The wrist of a robot's hand is a bare metal fork, and guests can touch it. This part hides its left half; an opposite half meets it on the middle plane. The datum is the wrist centre.
- The fork's side plate is round, 17.5 mm in radius about the pitch axis, narrows to 22 wide below, ends 46 below, and has its outer face 26 to the left.
- Its base lies 38 to 44 below, 21 fore and aft. The rear edge has an M2 thread 7 to the left, 41 below.
- A 50 mm collar follows under the base. Its top is stepped: 41 mm down to 46.5 below, 46 mm down to 50 below, and the full 50 mm only from 51 below.
- Inside the fork, the forearm sweeps a radius of 37 about the pitch axis.
- The fork rolls in a forearm opening of 39.5 radius about the fore-and-aft axis.
- A camera barrel of 7 mm looks forward on the middle plane, 42.5 below.
- 300 a year.

There is hardly any room here: the fork ends 26 mm out and the forearm's opening is close. I give the cuff 0.5 mm of air over the plate and 2.8 of wall, so it is 29.3 mm out. Its ear follows the fork's round end at 20 mm radius. The ear's farthest corner is then sqrt(29.3² + 20²) = 35.5 from the roll axis, 4 clear of the opening.

The lower part is a band round the base, with a pocket for it. A pocket of 42 mm from front to rear, exactly like the base, wouldn't go on if the print came out 0.3 mm too tight. So the pocket's front face is at 21.4 mm, and 0.1 is left even then; the rear face is at 21, and the screw draws it against the base. The pocket then locates the half, so one M2 screw from behind is enough.

The plate's pocket reaches 46.5 below. If the band drew in toward its lower edge, to 27 mm out and 29 fore and aft, less than 0.5 mm would be left at the pocket's two lower corners. So the band keeps the section that it has 44 below, 29 mm out and 33 fore and aft, down to its end at 48. That leaves 1.8 mm at those corners. I ask the designer of the opposite half for the same section, or the lower edge gets a step of 33 - 29 = 4 mm at the seam, and for the same pocket and channel. Inside, everything within 37.7 mm of the pitch axis is cut away for the forearm.

In front, the seam runs through the camera's hole, and each half has half of it and half of the channel for its lead. The channel is 3 mm wide and runs 23.7 in front of the centre, which leaves 0.8 between it and the pocket. Pockets facing several ways suit powder printing in PA12, filled and painted.

CAD program (build123d, mm):

```python
"""Cuff B."""

import math
from bisect import bisect
from functools import cache
from itertools import accumulate
from typing import NamedTuple
from build123d import *

WHEELBASE = 384
SEAM = 0.5
BOSS, POST, BOSS_FLOOR = 10, 6, 3
DRAFT, SLIGHT = math.tan(math.radians(1.2)), math.tan(math.radians(0.7))  # of moulded walls; of their bosses, ribs and edges
X, Y, Z = Vector(1, 0, 0), Vector(0, 1, 0), Vector(0, 0, 1)
FAR = 400


def across(axis, at):
    """The sketch plane square to an axis: "x" draws in (y, z), "y" in (x, z), "z" in (x, y)."""
    return {"x": Plane((at, 0, 0), Y, X), "y": Plane((0, at, 0), X, -Y), "z": Plane((0, 0, at), X, Z)}[axis]


def polar(radius, degrees):
    return radius * math.cos(math.radians(degrees)), radius * math.sin(math.radians(degrees))


def grid_of(us, vs):
    return [(u, v) for u in us for v in vs]


def outline(*corners):
    """A sketch through corners (u, v) or (u, v, radius)."""
    points, marks = [Vector(*c[:2]) for c in corners], []
    for k, (p, corner) in enumerate(zip(points, corners)):
        a, b = (points[k - 1] - p).normalized(), (points[(k + 1) % len(points)] - p).normalized()
        radius, half = corner[2] if len(corner) > 2 else 0, math.acos(a.dot(b)) / 2
        run = radius / math.tan(half)
        marks.append((p + a * run, p + (a + b).normalized() * (radius / math.sin(half) - radius), p + b * run))
    edges = []
    for (start, middle, end), following in zip(marks, marks[1:] + marks[:1]):
        if (end - start).length > 1e-6:
            edges.append(Edge.make_three_point_arc(start, middle, end))
        if (following[0] - end).length > 1e-6:
            edges.append(Edge.make_line(end, following[0]))
    return Face(Wire(edges))


def oblong(u0, u1, v0, v1, radius=0):
    return outline((u0, v0, radius), (u1, v0, radius), (u1, v1, radius), (u0, v1, radius))


def belt(*circles):
    """A sketch wrapped anticlockwise round circles (u, v, radius); a negative radius is a hollow."""
    normals = []
    for (u0, v0, r0), (u1, v1, r1) in zip(circles, circles[1:] + circles[:1]):
        normals.append(math.degrees(math.atan2(v1 - v0, u1 - u0) - math.acos((r0 - r1) / math.hypot(u1 - u0, v1 - v0))))
    on = lambda c, angle: Vector(c[0], c[1]) + Vector(*polar(c[2], angle))
    edges = []
    for k, c in enumerate(circles):
        enter, leave = normals[k - 1], normals[k]
        sweep = (leave - enter) % 360 if c[2] > 0 else -((enter - leave) % 360)
        if c[2] and 0.01 < abs(sweep) < 359.99:
            edges.append(Edge.make_three_point_arc(on(c, enter), on(c, enter + sweep / 2), on(c, leave)))
        edges.append(Edge.make_line(on(c, leave), on(circles[(k + 1) % len(circles)], leave)))
    return Face(Wire(edges))


def slab(sketch, axis, a, b):
    """A sketch extruded along an axis from a to b."""
    return Solid.extrude(across(axis, a) * sketch, {"x": X, "y": Y, "z": Z}[axis] * (b - a))


def block(x0, x1, y0, y1, z0, z1):
    return slab(oblong(x0, x1, y0, y1), "z", z0, z1)


def rod(diameter, start, way, length):
    return Solid.make_cylinder(diameter / 2, length, Plane(Vector(start), z_dir=Vector(way)))


def cone(diameter, start, way, length, taper=SLIGHT):
    """A rod that widens along its way."""
    return Solid.make_cone(diameter / 2, diameter / 2 + taper * length, length, Plane(Vector(start), z_dir=Vector(way))) if taper else rod(diameter, start, way, length)


def cut(*tools):
    add(list(tools), mode=Mode.SUBTRACT, clean=False)


def keep(region):
    add(region, mode=Mode.INTERSECT, clean=False)


def row(z, half, front, back, full=2.5, tilt=0, flare=0, bias=0):
    """A section, symmetric in x. full: 2 an ellipse, 6 nearly square; (face, flank) or (front face, front flank, rear face, rear flank).
    tilt: its rise toward the rear, per cent. flare: how far it swells near y = +-WHEELBASE / 2; 0 here. bias: how far behind its middle it is widest."""
    full = full if isinstance(full, tuple) else (full,)
    return (z, half, front, back, *(full * 4)[:4], bias, flare, tilt)


def even(rows, count):
    """Rows at even steps on curves through the given ones that never overshoot them."""
    steps = [math.hypot(b[0] - a[0], max(abs(v - u) for u, v in zip(a[1:4], b[1:4]))) ** 0.8 for a, b in zip(rows, rows[1:])]
    rates = [[(v - u) / h for u, v in zip(a, b)] for a, b, h in zip(rows, rows[1:], steps)]
    slopes = [rates[0], *([2 * p * q / (p + q) if p * q > 0 else 0 for p, q in zip(a, b)] for a, b in zip(rates, rates[1:])), rates[-1]]
    out = []
    for i in range(count):
        s, k = i * sum(steps) / (count - 1), 0
        while k < len(steps) - 1 and s > steps[k]:
            s, k = s - steps[k], k + 1
        t, h = s / steps[k], steps[k]
        out.append([(1 + 2 * t) * (1 - t) ** 2 * a + t * (1 - t) ** 2 * h * p + t * t * (3 - 2 * t) * b + t * t * (t - 1) * h * q
                    for a, b, p, q in zip(rows[k], rows[k + 1], slopes[k], slopes[k + 1])])
    return out


def quadrant(half, deep, face, flank, count):
    """Points of a quarter section from the middle of its face to its flank, closer where it turns."""
    fine = [(half * math.sin(t) ** (2 / face), deep * abs(math.cos(t)) ** (2 / flank)) for t in (math.pi / 4 * (1 - math.cos(math.pi * k / 120)) for k in range(121))]
    fine[-1] = (half, 0)
    lengths = [math.dist(a, b) for a, b in zip(fine, fine[1:])]
    turns = [0, *(math.atan2(a[1] - b[1], b[0] - a[0]) for a, b in zip(fine, fine[2:])), math.pi / 2]
    run = [s / sum(lengths) + 0.25 * t for s, t in zip([0, *accumulate(lengths)], turns)]
    spots = [(min(bisect(run, s := run[-1] * k / count), 120), s) for k in range(count + 1)]
    return [tuple(a + (b - a) * (s - run[i - 1]) / (run[i] - run[i - 1]) for a, b in zip(fine[i - 1], fine[i])) for i, s in spots]


def section(z, half, front, back, front_face, front_flank, rear_face, rear_flank, bias, flare, count, mould):
    """Points (x, y) round a row. A moulded half is widest at its parting, and leans in from there."""
    middle = mould.at(z) if mould and mould.pull.Y else (front + back) / 2 + bias
    left = [(x, middle + y) for x, y in quadrant(half, back - middle, rear_face, rear_flank, count)]
    left += [(x, middle - y) for x, y in quadrant(half, middle - front, front_face, front_flank, count)[-2::-1]]
    left = [(x * (1 + flare / half * math.exp(-((abs(y) - WHEELBASE / 2) / 75) ** 2)), y) for x, y in left]
    points = left + [(-x, y) for x, y in left[-2:0:-1]]
    lean = lambda x, y: DRAFT * mould.depth(x, y, z)
    return points if not mould else [(x - lean(x, y) * x / half, y) if mould.pull.Y else (x, y - lean(x, y) * (y - middle) / (back - middle)) for x, y in points]


def body(rows, wall=0.0, ends=(0, 0), rings=18, count=6, mould=None):
    """A smooth solid lofted upward through rows. With wall: the room inside it; ends moves its lower and upper face inward (an open end takes -1)."""
    rows = even(sorted(rows), rings)
    low, high = rows[0][0], rows[-1][0]

    def raised(r, x, y, by=0):
        draft = DRAFT * mould.depth(x, y, r[0]) * (low + high - 2 * r[0]) / (high - low) if mould else 0
        return Vector(x, y, r[0] + y * r[-1] / 100 + draft + by)

    grid, wires = [[raised(r, *p) for p in section(*r[:-1], count, mould)] for r in rows], []
    for i, (ring, r) in enumerate(zip(grid, rows)):
        points = []
        for j, p in enumerate(ring):
            normal = (grid[min(i + 1, rings - 1)][j] - grid[max(i - 1, 0)][j]).cross(ring[(j + 1) % len(ring)] - ring[j - 1]).normalized()
            q = p - normal * wall
            points.append(raised(r, q.X, q.Y, ends[0] if i == 0 else -ends[1]) if i in (0, rings - 1) else q)
        wires.append(Wire(Edge.make_spline(points, periodic=True, parameters=list(range(len(points) + 1)))))
    return Solid.make_loft(wires)


PITCH = {2: 0.4, 2.5: 0.45, 3: 0.5, 4: 0.7, 5: 0.8, 6: 1.0, 8: 1.25, 10: 1.5}
CLEARANCE = {2: 2.4, 2.2: 2.6, 2.5: 2.9, 2.9: 3.4, 3: 3.4, 4: 4.5, 5: 5.5, 6: 6.6, 8: 9, 10: 11}
COUNTERBORE = {2: 4.4, 2.2: 5, 2.5: 5.2, 2.9: 6.5, 3: 6.5, 4: 8.2, 5: 10, 6: 11, 8: 15, 10: 18}
PILOT = {"PA12": 0.77, "PC-ABS": 0.85, "ABS": 0.85, "resin": 0.85}  # of a tapping screw's diameter


class Screws(NamedTuple):
    """A pattern of like screws. seats: where the heads bear; way: head to tip; grip: what they clamp; sunk: depth of the counterbore; taper: its draft."""
    kind: str
    d: float
    length: float
    grip: float
    seats: list
    way: Vector
    sunk: float
    taper: float = 0

    @property
    def name(self):
        return f"{self.kind} screw {'M' * (self.kind != 'Tapping')}{self.d:g}x{self.length:g}"

    def moved(self, place):
        return self._replace(seats=[(place * Pos(p)).position for p in self.seats], way=(place * Pos(self.way)).position - place.position)

    def mirrored(self):
        return self._replace(seats=[Vector(-p.X, p.Y, p.Z) for p in self.seats], way=Vector(-self.way.X, self.way.Y, self.way.Z))

    def clearance(self):
        holes = [rod(CLEARANCE[self.d], p, self.way, self.grip) for p in self.seats]
        return holes + [cone(COUNTERBORE[self.d], p, -self.way, self.sunk, self.taper) for p in self.seats if self.sunk]

    def depth(self):
        return self.length - self.grip + (1.5 if self.kind == "Tapping" else math.ceil(4 * PITCH[self.d]))

    def tapped(self, depth=None, material="PA12"):
        return [rod(round(PILOT[material] * self.d, 1) if self.kind == "Tapping" else self.d, p + self.way * self.grip, self.way, depth or self.depth()) for p in self.seats]

    def threads(self, depth=None):
        return [{"male": False, "d": self.d, "pitch": PITCH[self.d], "from": list(p + self.way * self.grip), "to": list(p + self.way * (self.grip + (depth or self.depth())))} for p in self.seats]

    def bosses(self, diameter=BOSS):
        """Columns from the clamped face back to the cover's wall."""
        return [cone(diameter, p + self.way * self.grip, -self.way, 150, self.taper) for p in self.seats]

    def posts(self, diameter=POST):
        """Columns from the clamped face on to the other half's wall."""
        return [cone(diameter, p + self.way * self.grip, self.way, 150, self.taper) for p in self.seats]

    def columns(self, diameter=BOSS):
        """Both, in one, for a printed cover."""
        return [rod(diameter, p - self.way * 150, self.way, 300) for p in self.seats]

    def pads(self, diameter):
        """Bridge the seam between two columns, so that the screws come tight."""
        return [rod(diameter, p + self.way * (self.grip - SEAM - 1), self.way, SEAM + 1) for p in self.seats]

    def drafted(self):
        return self._replace(taper=SLIGHT)


def screws(kind, d, length, way, face, points, grip, sunk=0):
    """Screws that point along way ("+x", "-z", ...) and enter their thread at face."""
    sign, axis = int(way[0] + "1"), way[1]
    seats = [across(axis, face - sign * grip).from_local_coords(p) for p in points]
    return Screws(kind, d, length, grip, seats, {"x": X, "y": Y, "z": Z}[axis] * sign, sunk)


def cover_screws(way, face, points, d=3, length=8):
    """Sunk in a cover's bosses, into the frame"""
    return screws("Cap", d, length, way, face, points, BOSS_FLOOR, 150)


def facing(origin, out, socket):
    """A place at origin whose z looks along out, and whose y looks along socket."""
    return Plane(origin, Vector(socket).cross(Vector(out)), Vector(out)).location


HALF_TURN = Rot(0, 0, 180)


class Yoke(NamedTuple):
    """A fork about y with its base below: the arm at -y is one piece with the base, the cheek at +y is screwed on"""
    eye: float  # radius round the axis
    arm: tuple  # outer and inner face
    cheek: tuple  # inner and outer face
    base: tuple  # lower and upper face
    half: float  # of the base
    foot: float  # half the arms' width at the base
    thread: float
    bearing: str
    sunk: float  # depth of the counterbores in the cheek
    root: float  # fillet between arm and base, through which all of the drive's torque passes
    way: tuple  # for the harness: width, depth of its groove
    dowel: tuple  # of the cheek: diameter, length
    hem: float  # how far the cheek reaches below the base


HAND_YOKE = Yoke(17.5, (-25, -19), (21, 26), (-44, -38), 21, 11, 3, "688", 2, 0, (5, 4), (3, 8), 2)


def yoke_profile(yoke, drop=0.0, more=0.0):
    foot = yoke.foot + more
    side = [(foot, yoke.base[0] - drop, 0), (foot + 10, yoke.base[1] + 1, -10)]
    return belt((0, 0, yoke.eye + more), *[(-u, v, r) for u, v, r in side[::-1]], *side)


WRIST_SWEEP = 37
YOKE_IN_HAND = Rot(0, 0, -90)
COLLAR = 50
CUFF_SCREWS = cover_screws("-x", HAND_YOKE.half, grid_of((-7, 7), [sum(HAND_YOKE.base) / 2]), 2, 6)
CUFF_ROWS = [row(-48, 29, -33, 33, 2.7), row(-44, 29, -33, 33, 2.7), row(-34, 29.3, -34, 34, 3.4), row(-15, 29.3, -32, 32, 4), row(8, 29.2, -31, 31, 4), row(22, 27.5, -30, 30, 4)]
CUFF_EAR, WRIST_CAMERA = 20, facing((0, -24, -42.5), -Y, Z)
CUFF_WINDOW = 14.5  # half width of its opening over the yoke's base
CUFF_PLAY = 0.4  # in front of the yoke's base; the screw draws the cuff against the base's rear


@cache
def cuff():
    """The half at -x: a band round the yoke's base, and an ear over its arm."""
    low, high = HAND_YOKE.base
    side = belt((0, 0, CUFF_EAR), (-CUFF_EAR - 16, -20, -16), (-45, -36, 0), (-45, -60, 0), (45, -60, 0), (45, -36, 0), (CUFF_EAR + 16, -20, -16))
    horns = slab(belt((0, 0, WRIST_SWEEP + 0.7), (60, -10, 0), (60, 30, 0), (-60, 30, 0), (-60, -WRIST_SWEEP - 0.7, 0)), "x", -HAND_YOKE.cheek[0], FAR)
    pocket = [slab(yoke_profile(HAND_YOKE, 2.5, 0.7), "x", -HAND_YOKE.cheek[1] - 0.5, 0), block(-HAND_YOKE.cheek[0] - 0.5, 0, -HAND_YOKE.half - CUFF_PLAY, HAND_YOKE.half, low - 0.5, high + 2), rod(COLLAR - 3, (0, 0, low), -Z, 10)]
    with BuildPart() as part:
        add(body(CUFF_ROWS, rings=10), clean=False)
        keep(slab(side, "x", -FAR, -SEAM / 2))
        cut(block(-HAND_YOKE.cheek[0], 0, -CUFF_WINDOW, CUFF_WINDOW, high, 0))
        cut(horns, *pocket, WRIST_CAMERA * rod(7, (0, 0, -3), Z, 20), WRIST_CAMERA * rod(3, (0, 0, -0.3), Y, 10), *CUFF_SCREWS.moved(HALF_TURN).moved(YOKE_IN_HAND).clearance())
    return part.part


result = mirror(cuff(), Plane.YZ)
```
